Design the cup that joins a surveying instrument's frame to its vertical bearings and encloses the ring motor. Heights are from the face where the bearing sleeve's 60 mm flange meets it from below. Angles run counter-clockwise from +x, seen from above.

- Sleeve: 43.96 mm pilot up to +9; four M3 threads on a 54 mm circle, the first at 45°.
- Frame: 90 mm bore; a 107.6 mm recess from +2 to its seat at +4.5; M3 threads at (±35.5, ±33).
- Fixed skirt: 73.2 to 80 mm across, top at +5, never touched.
- Circuit board: 77 mm, underside at +12, on 3 mm spacers; three M2 screws, the first at 90°, and two 2 mm dowels, at 0 and 180°, all at 31 mm radius.
- Rotor: 80 mm across, +14.6 to +32.
- Lid: seats at +33; four M2 screws at 42.8 mm radius, the first at 23°.
- A 2.2 mm lead, plugged under the board at 270°, leaves upward there inside the frame's bore.

The space below may be wet, and the inside must breathe through a 7.6 mm membrane. It carries 5.5 kg at 3 g, or 162 N. 2,500 a year.

Nearly every interface is round and shares one axis, so the cup is turned from 6061 bar and then milled and drilled. The 44 mm bore leaves the sleeve's pilot 0.04 mm of play, and an 81.2 mm bore clears the rotor by 0.6 all round.

Outside, 89.96 mm fits the frame's bore. A flange 107 across and 2.5 thick bears on the frame's seat, with countersunk screws from below.

A groove 3.4 mm deep in the underside takes the skirt, with 0.3 mm of air on each side and 0.4 above. That makes a labyrinth without drag.

The lead sets the milling. A pocket 1.2 mm deep in the floor gives room for the plug, and a 6 mm groove runs up the wall. The lead then stands inside the cup's outline and the frame can pass over it. The groove leaves 0.9 mm of the 4.4 mm wall. A 2 mm hole under the membrane lets the inside breathe.

CAD program (OpenSCAD, mm):

```openscad
// Azimuth housing. The face that the sleeve's flange meets is at z = -6, so a height in the brief is z + 6.

$fn = 96;
TURNED_FN = 360;
eps = 0.01;

M2_PITCH = 0.4;
M2_DRILL = 1.6;
M3_CLEAR = 3.4;
M3_SINK = 6.8;

FLANGE_D = 80;
AZIMUTH_Z = 73;  // height of this program's z = 0 above the instrument's foot, from which SKIRT_TOP is measured too
VENT_R = 32;
VENT_ANGLE = 20;
VENT_HOLE = 2;
SKIRT_D = 73.2;
SKIRT_TOP = 72;
LABYRINTH = 0.3;
DRIVE_D = 90;
DRIVE_BORE = 81.2;
DRIVE_FLOOR = 3;
DRIVE_RIM = 27;
DRIVE_FLANGE_D = 107;
LID_SCREW_R = 42.8;
LID_TURN = -22;
ANGLE_R = 31;
DOWEL_D = 2;
PLUG_POCKET = [-7, 7, -37, -24.5, 6];
LEAD_GROOVE = [-3, 3, -44.1, -31, 6];
POCKET_Z = 1.8;
FRAME_SCREW_X = 35.5;
RIB_Y = 33;
HOUSING_UNDER = -6;
FLANGE_UNDER = -4;
FLANGE_TOP = -1.5;
SLEEVE_PILOT = 44;
SLEEVE_SCREW_R = 27;

// radius, z, chamfer
AZIMUTH_HOUSING = [
    [SLEEVE_PILOT / 2, HOUSING_UNDER, 0.5],
    [36, HOUSING_UNDER, 0.4],
    [36, FLANGE_UNDER],
    [DRIVE_FLANGE_D / 2, FLANGE_UNDER, 0.3],
    [DRIVE_FLANGE_D / 2, FLANGE_TOP, 0.3],
    [DRIVE_D / 2 - 0.02, FLANGE_TOP],
    [DRIVE_D / 2 - 0.02, DRIVE_RIM, 0.5],
    [DRIVE_BORE / 2, DRIVE_RIM, 0.3],
    [DRIVE_BORE / 2, DRIVE_FLOOR],
    [SLEEVE_PILOT / 2, DRIVE_FLOOR, 0.3]
];

function flat(p) = [p[0], p[1]];
function toward(a, b, distance) = a + (b - a) / norm(b - a) * distance;

// A turned section (radius, z, chamfer) with its chamfers drawn out.
function chamfered(profile) = let (n = len(profile)) [
    for (k = [0 : n - 1])
        let (here = profile[k])
        for (p = len(here) > 2
                ? [for (other = [profile[(k + n - 1) % n], profile[(k + 1) % n]])
                      toward(flat(here), flat(other), here[2])]
                : [here])
            p
];

module around(radius, count, first = 0) {
    for (k = [0 : count - 1])
        rotate([0, 0, first + 360 * k / count])
            translate([radius, 0, 0])
                children();
}

module down_from(z) {
    translate([0, 0, z])
        rotate([180, 0, 0])
            children();
}

// What drill, tap and countersink take away, along +z: depth is that of the full diameter, the point lies beyond it.
module drilled(d, depth, sink = 0, thread = 0, thread_depth = 0) {
    r = d / 2;
    mouth = max(thread, d) / 2;
    rim = sink > 0
        ? [[sink / 2, -0.2], [sink / 2, 0], [mouth, sink / 2 - mouth]]
        : [[mouth, -0.2]];
    step = thread > 0 ? [[mouth, thread_depth], [r, thread_depth]] : [];
    rotate_extrude()
        polygon(concat([[0, -0.2]], rim, step, [[r, depth], [0, depth + r / tan(59)]]));
}

// An M2 thread of that depth, in a hole that is drilled three pitches deeper.
module tapped(depth) {
    drilled(M2_DRILL, depth + 3 * M2_PITCH, thread = 2, thread_depth = depth);
}

// What an end mill clears: x0, x1, y0, y1, cutter diameter.
module slot(s, z0, z1) {
    r = s[4] / 2 - 0.01;
    translate([0, 0, z0])
        linear_extrude(z1 - z0)
            offset(r = r) offset(delta = -r)
                translate([s[0], s[2]])
                    square([s[1] - s[0], s[3] - s[2]]);
}

module cup_holes() {
    // lid screws
    around(LID_SCREW_R, 4, 45 + LID_TURN)
        down_from(DRIVE_RIM) tapped(6);
    // angle dowels
    around(ANGLE_R, 2)
        down_from(DRIVE_FLOOR) drilled(DOWEL_D, 5.8);
}

module azimuth_holes() {
    cup_holes();
    // angle screws
    around(ANGLE_R, 3, 90)
        down_from(DRIVE_FLOOR) tapped(4.5);
    // sleeve screws
    around(SLEEVE_SCREW_R, 4, 45)
        down_from(DRIVE_FLOOR) drilled(M3_CLEAR, 9.5, sink = M3_SINK);
    // drive screws
    for (x = [-FRAME_SCREW_X, FRAME_SCREW_X], y = [-RIB_Y, RIB_Y])
        translate([x, y, FLANGE_UNDER])
            drilled(M3_CLEAR, 3, sink = M3_SINK);
    // vent
    around(VENT_R, 1, VENT_ANGLE)
        down_from(DRIVE_FLOOR) drilled(VENT_HOLE, 9.5);
}

module labyrinth_groove() {
    inner = SKIRT_D / 2 - LABYRINTH;
    outer = FLANGE_D / 2 + LABYRINTH;
    z0 = FLANGE_UNDER - eps;
    z1 = SKIRT_TOP + 0.4 - AZIMUTH_Z;
    rotate_extrude($fn = TURNED_FN)
        translate([inner, z0])
            square([outer - inner, z1 - z0]);
}

difference() {
    rotate_extrude($fn = TURNED_FN)
        polygon(chamfered(AZIMUTH_HOUSING));
    azimuth_holes();
    slot(PLUG_POCKET, POCKET_Z, DRIVE_FLOOR + 1);
    slot(LEAD_GROOVE, POCKET_Z, DRIVE_RIM + 1);
    labyrinth_groove();
}
```
